We need a link that carries the pull from trigger to jaw inside the shaft of a fish hook remover. Two work side by side, so 400,000 a year.

Each joins two parallel 3 mm pins, 170.3 mm apart. At the front, both links share a 2.8 mm space between the jaw's cheeks, and nothing may reach more than 3.6 mm from the pin's centre, because the jaw's 3 mm pivot rivet crosses that space 5.1 mm from it. At the rear they lie against the inner faces of the trigger's cheeks, which are 4.6 mm apart, and must leave 2 mm between them for a tool.

The pair pulls with up to 1,320 N. On release a spring pushes it the other way with up to 60 N. The links turn on both pins at each squeeze, run dry, and get wet with salt water.

Each link takes 660 N in tension and only 30 N in compression, so a thin flat strip is enough. I choose soft 304 strip, 1.2 mm thick, blanked and pierced in one compound die that sets the distance between the eyes. Two together measure 2.4 mm and fit the 2.8 mm space.

The shank is 4 mm high: 660 / 4.8 = 138 MPa, against a yield of 230. As a pinned strut it buckles at 38 N, above the 30 N push.

The eyes are closed, because an open hook would straighten. They have a 3.4 mm outside radius round a 3.1 mm hole. The 1.85 mm walls carry 149 MPa and are about 1.5 thicknesses wide, so they can be pierced cleanly. Bearing on the pin is 660 / (3 × 1.2) = 183 MPa. Fillets of 5 mm lead from eye to shank.

CAD program (CadQuery, mm):

```python
"""Link. Flat in XY, from the front eye."""

from math import cos, dist, radians, sin
import cadquery as cq

jaw_pivot = (-172, -4.2)
jaw_swing = 34
tail_arm = 5.1  # up to the link rivet
trigger_pin = (-4.6, -4.8)
link_sheet = 1.2
link_height = 4
eye_radius = 3.4
pivot_hole = 3.1


def polar(centre, radius, angle):
    return centre[0] + radius * cos(radians(angle)), centre[1] + radius * sin(radians(angle))


jaw_pin = polar(jaw_pivot, tail_arm, 90 + jaw_swing)
link_length = dist(jaw_pin, trigger_pin)

eyes = [(0, 0), (link_length, 0)]
link = (
    cq.Workplane("XY", origin=(0, 0, -link_sheet / 2))
    .rect(link_length, link_height, centered=(False, True))
    .extrude(link_sheet)
    .pushPoints(eyes)
    .circle(eye_radius)
    .extrude(link_sheet)
    .edges("|Z")
    .filter(lambda e: abs(e.Center().y) > 1)
    .fillet(5)
    .pushPoints(eyes)
    .circle(pivot_hole / 2)
    .cutThruAll()
)

result = link
```
